- Wheel of the slowest compound gear in a wing servo; it carries the highest load of the fine-toothed wheels. Heights count up from the shoulder of its own pinion.
- Own pinion: below the wheel. Its stub of 20 teeth, module 0.25, ground over the tips to suit each batch of wheels, nominally to Ø4.805, reaches up to 1.8.
- Driving pinion: 10 teeth, module 0.2, 25°, shift +0.35, shortened to Ø2.46 over the tips, 5.0 away, from -0.05 to 2.0.
- Room: ceiling at 1.9, side walls 4.43 from the axis, the output gear's teeth below -0.2, its Ø3.6 neck 6.375 away.
- Torque 0.73 N m at stall, for seconds; about 128 rpm running free.
- Grease on the teeth, some dust.
- 5,000 a year.

At stall the teeth carry 0.73 / 0.004 = 183 N, so the wheel takes all the width it can get: 1.8, the stub's length and 0.1 below the ceiling. That is 183 / (1.8 x 0.2) = 508 MPa before the tooth-form factor, which only a case-hardened steel bears, and for seconds rather than for endurance. A load test has to confirm it.

The centres give 40 teeth with a shift of -0.35. They measure Ø8.26 over the tips and clear the walls by 0.3 and the output's neck by 0.44.

The hole follows the stub's 20 teeth, cut off at Ø4.8, so the tooth shape passes the torque. The press is only 0.005, because this large hole leaves a thin rim. A moulded hole of this size scatters by about 0.014 either way, so the press depends on grinding the stub's tips to suit each batch. A countersink at the top leaves a ring round the stub's end.

16MnCr5 is metal injection moulded, then hardened, and one face is ground. Moulding alone does not hold the teeth to a backlash of 0.02, so the gears are matched in sets on a rolling tester and run in.

CAD program (CadQuery, mm):

```python
"""Fourth wheel."""

import math
import cadquery as cq


class Teeth:
    def __init__(self, module, count, shift, addendum, dedendum, thinned):
        self.module, self.count, self.shift = module, count, shift
        self.addendum, self.dedendum, self.thinned = addendum, dedendum, thinned


PRESSURE_ANGLE = 25  # at 20 degrees the roots of wheel 4 would not bear a stall
SLOW_THINNED, FAST_THINNED = 0.005, 0.015  # a mesh's backlash is the sum of its two gears': 0.03 at the motor, 0.02 in the others
WHEEL_TEETH = Teeth(0.2, 40, -0.35, 1, 1, FAST_THINNED)
PINION_4_TEETH = Teeth(0.25, 20, 0, 1, 1.2, SLOW_THINNED)


def tip_d(teeth):
    return teeth.module * (teeth.count + 2 * teeth.addendum + 2 * teeth.shift)


class Stub:
    def __init__(self, teeth, d, long, pilot):
        self.teeth, self.d, self.long, self.pilot = teeth, d, long, pilot


PINION_4_STUB = Stub(PINION_4_TEETH, 4.8, 1.8, 4.5)
STUB_SINK = 0.12
WHEEL_4_WIDE = PINION_4_STUB.long
TOOTH_BREAK = 0.08


def polar(radius, angle):
    return radius * math.cos(angle), radius * math.sin(angle)


def toothed(teeth):
    """The outline of a spur gear, with a tooth on +x. Each root is one arc, tangent to both flanks."""
    alpha, pitch = math.radians(PRESSURE_ANGLE), teeth.module * teeth.count / 2
    tip, base = tip_d(teeth) / 2, pitch * math.cos(alpha)
    root = tip - (teeth.addendum + teeth.dedendum) * teeth.module
    thick = teeth.module * (math.pi / 2 + 2 * teeth.shift * math.tan(alpha)) - teeth.thinned
    step, at_base = 2 * math.pi / teeth.count, thick / (2 * pitch) + math.tan(alpha) - alpha

    def flank(roll, middle, side):
        """A point of the involute; roll is the angle of thread unwound from the base circle."""
        return polar(base * math.hypot(1, roll), middle + side * (at_base - roll + math.atan(roll)))

    def root_circle(roll):
        """How far out the centre lies, and the radius, of the circle that touches both flanks of a gap at this roll."""
        angle = step / 2 - at_base + roll
        return base / math.cos(angle), base * (math.tan(angle) - roll)

    last = math.sqrt((tip / base) ** 2 - 1)
    low, first = 0, last
    while first - low > 1e-9:
        centre, radius = root_circle(roll := (low + first) / 2)
        low, first = (roll, first) if centre - radius < root else (low, roll)

    rolls = [first + (last - first) * k / 4 for k in range(5)]
    outline = cq.Workplane("XY").moveTo(*flank(first, 0, -1))
    for middle in (k * step for k in range(teeth.count)):
        outline = (
            outline.spline([flank(roll, middle, -1) for roll in rolls[1:]], includeCurrent=True)
            .threePointArc(polar(tip, middle), flank(last, middle, 1))
            .spline([flank(roll, middle, 1) for roll in rolls[-2::-1]], includeCurrent=True)
            .threePointArc(polar(root, middle + step / 2), flank(first, middle + step, -1))
        )
    return outline.close()


def gear_blank(teeth, wide):
    """A solid gear with both edges of its rim broken."""
    # the turned envelope stands clear of the tips, and its cones meet them TOOTH_BREAK from each end
    envelope = (
        cq.Workplane("XY")
        .circle(tip_d(teeth) / 2 + TOOTH_BREAK)
        .extrude(wide)
        .faces("|Z")
        .edges()
        .chamfer(2 * TOOTH_BREAK)
    )
    return toothed(teeth).extrude(wide).intersect(envelope)


def splined_hole(stub):
    """Takes a pinion's stub, which ends at the top; the roots stand clear."""
    splines = toothed(stub.teeth).extrude(stub.long)
    splines = splines.intersect(cq.Workplane("XY").circle(stub.d / 2).extrude(stub.long))
    return splines.union(cq.Workplane("XY").circle(stub.pilot / 2).extrude(stub.long))


teeth = WHEEL_TEETH
wide = WHEEL_4_WIDE
stub = PINION_4_STUB

# a 45 degree lead-in on the hole's upper mouth
sink = cq.Solid.makeCone(
    stub.d / 2, stub.d / 2 + STUB_SINK, STUB_SINK, pnt=cq.Vector(0, 0, stub.long - STUB_SINK)
)

result = gear_blank(teeth, wide).cut(splined_hole(stub)).cut(cq.Workplane(obj=sink))
```
